This toothed disc drives one edge of a small robot's link track. It sits on the motor side of a two-disc sprocket. Distances across are from the track's centreline.

- Track: 9.42 mm pitch, with a 3.4 mm round knuckle at each pin; 17 links pass in a turn. The teeth enter openings from 7.7 to 11.2 mm. Guide horns fill the space up to 7.4 mm.
- Hub: 10 mm round with a flat 4 mm from its axis; it passes through and drives this disc.
- Three M3 standoffs, 5 mm across flats, stand on a 12.5 mm radius with their ends at 8.5 mm, and tie it to the second disc.
- The teeth of both discs must be easy to line up at assembly.
- Stall: 1.18 N m, 46 N of track pull, either way.
- Indoors, with dust and carpet fluff. 6,000 a year.

Seventeen links of 9.42 mm give a pitch radius of 25.6 mm. The part is flat, so I cut it by laser from 2 mm 5052-H32. Standing on the standoffs' ends, it fills 8.5 to 10.5 mm and runs with at least 0.7 mm to each side of the track's openings.

The teeth are 4.4 mm wide at the root and taper to 1.9 mm, with rounded tips at 27.3 mm radius. Even if one tooth took all 46 N at its tip, its root would see 46 x 3.4 / 6.5 = 24 MPa.

The centre is a D-hole of 10.2 mm, 0.2 mm larger than the hub, so that it slides on by hand. Three windows lighten the disc and let fluff out. They leave a triangular centre that holds the standoff screws. Those countersinks are only 5.6 mm wide, to keep about 1 mm of wall to the windows, so the heads stand 0.35 mm proud. A 2 mm hole behind one tooth marks the phase.

CAD program (FreeCAD, mm):

```python
"""Inner sprocket disc.

The sprocket's axis is z. The face on the standoffs lies on z = 0, 8.5 mm from the track's centreline; +z points to the motor.
"""

import math
import FreeCAD as App
import Part
from FreeCAD import Vector

SHEET = 2
M3_CLEAR = 3.6  # coarse series
M5_CLEAR = 5.5
PIN_D = 1.5
PIN_SEAT_D, PIN_EYE_D = 1.54, 1.7  # as moulded, up to 0.09 wider; the shank slips through its own link's knuckles and turns in the fingers of the link behind
EYE_X = 9.3  # from bore to bore
PITCH = EYE_X + (PIN_SEAT_D + PIN_EYE_D) / 2 - PIN_D  # of the taut track, with the pins' play drawn out
KNUCKLE_R = 1.7
TEETH = 17
PITCH_R = PITCH / 2 / math.sin(math.pi / TEETH)
ROOT_R, TIP_R = PITCH_R - KNUCKLE_R, 27.3
TOOTH_ROOT_W, TOOTH_TIP_W, TOOTH_ROUND = 4.4, 1.9, 0.6
TOOTH_FOOT = math.sqrt(ROOT_R ** 2 - (TOOTH_ROOT_W / 2) ** 2)
SPOKES = 3
DISC_WINDOW_R, DISC_WINDOW_FLAT, DISC_WINDOW_ROUND = 19, 10, 2.5
STANDOFF_R = 12.5
DISC_SINK = 5.6  # shallow, to leave a wall to the windows: these heads stand a little proud
PHASE_HOLE_R, PHASE_HOLE_D = 18.5, 2
HUB_D = 10
HUB_FLAT = 4
HUB_PLAY = 0.2


def polar(shape, count):
    """Copies of a shape, evenly spaced about z."""
    return [shape.rotated(Vector(0, 0, 0), Vector(0, 0, 1), 360 * i / count) for i in range(count)]


def circle_face(radius, x=0):
    return Part.Face(Part.Wire(Part.makeCircle(radius, Vector(x, 0, 0))))


def mirrored(p):
    """A point mirrored about y = 0."""
    return Vector(p.x, -p.y, p.z)


def tooth_edges():
    """The tooth on +x and the root arc that follows it, counterclockwise."""
    foot = Vector(TOOTH_FOOT, TOOTH_ROOT_W / 2, 0)
    corner = Vector(TIP_R, TOOTH_TIP_W / 2, 0)
    flank = (foot - corner).normalize()
    trim = TOOTH_ROUND / math.tan(flank.getAngle(Vector(0, -1, 0)) / 2)
    centre = Vector(TIP_R - TOOTH_ROUND, corner.y - trim, 0)
    tip_end = Vector(TIP_R, corner.y - trim, 0)
    middle = centre + (corner - centre).normalize() * TOOTH_ROUND
    flank_end = corner + flank * trim

    step = 2 * math.pi / TEETH
    next_angle = step - math.atan2(foot.y, foot.x)
    root_middle = Vector(ROOT_R * math.cos(step / 2), ROOT_R * math.sin(step / 2), 0)
    next_foot = Vector(ROOT_R * math.cos(next_angle), ROOT_R * math.sin(next_angle), 0)
    return [
        Part.LineSegment(mirrored(foot), mirrored(flank_end)).toShape(),
        Part.Arc(mirrored(flank_end), mirrored(middle), mirrored(tip_end)).toShape(),
        Part.LineSegment(mirrored(tip_end), tip_end).toShape(),
        Part.Arc(tip_end, middle, flank_end).toShape(),
        Part.LineSegment(flank_end, foot).toShape(),
        Part.Arc(foot, root_middle, next_foot).toShape(),
    ]


def window_face():
    """The window on -x: a segment of a circle with rounded corners."""
    r = DISC_WINDOW_ROUND
    x = -DISC_WINDOW_FLAT - r
    centre = Vector(x, math.sqrt((DISC_WINDOW_R - r) ** 2 - x ** 2), 0)
    outward = Vector(centre).normalize()
    flat_end = centre + Vector(r, 0, 0)
    middle = centre + (outward + Vector(1, 0, 0)).normalize() * r
    arc_end = outward * DISC_WINDOW_R
    return Part.Face(Part.Wire([
        Part.LineSegment(mirrored(flat_end), flat_end).toShape(),
        Part.Arc(flat_end, middle, arc_end).toShape(),
        Part.Arc(arc_end, Vector(-DISC_WINDOW_R, 0, 0), mirrored(arc_end)).toShape(),
        Part.Arc(mirrored(arc_end), mirrored(middle), mirrored(flat_end)).toShape(),
    ]))


def disc_outline(keyed):
    """A tooth, a standoff and the phase hole lie on +x. keyed: with the D-hole for the hub."""
    teeth = [polar(edge, TEETH) for edge in tooth_edges()]
    outline = Part.Face(Part.Wire([edge for tooth in zip(*teeth) for edge in tooth]))
    bore = circle_face((HUB_D + HUB_PLAY if keyed else M5_CLEAR) / 2)
    bore = bore.cut(Part.makePlane(HUB_D, HUB_D, Vector(HUB_FLAT + HUB_PLAY / 2, -HUB_D / 2, 0)))
    holes = polar(window_face(), SPOKES)
    holes += polar(circle_face(M3_CLEAR / 2, STANDOFF_R), SPOKES)
    holes.append(circle_face(PHASE_HOLE_D / 2, PHASE_HOLE_R))
    holes += bore.Faces
    return outline.cut(holes).Faces[0]


keyed = True

disc = disc_outline(keyed).extrude(Vector(0, 0, SHEET))

# 90 degree countersinks
sink = Part.makeCone(0, DISC_SINK / 2, DISC_SINK / 2, Vector(STANDOFF_R, 0, SHEET - DISC_SINK / 2))
disc = disc.cut(polar(sink, SPOKES))

result = disc
Part.show(result)
```
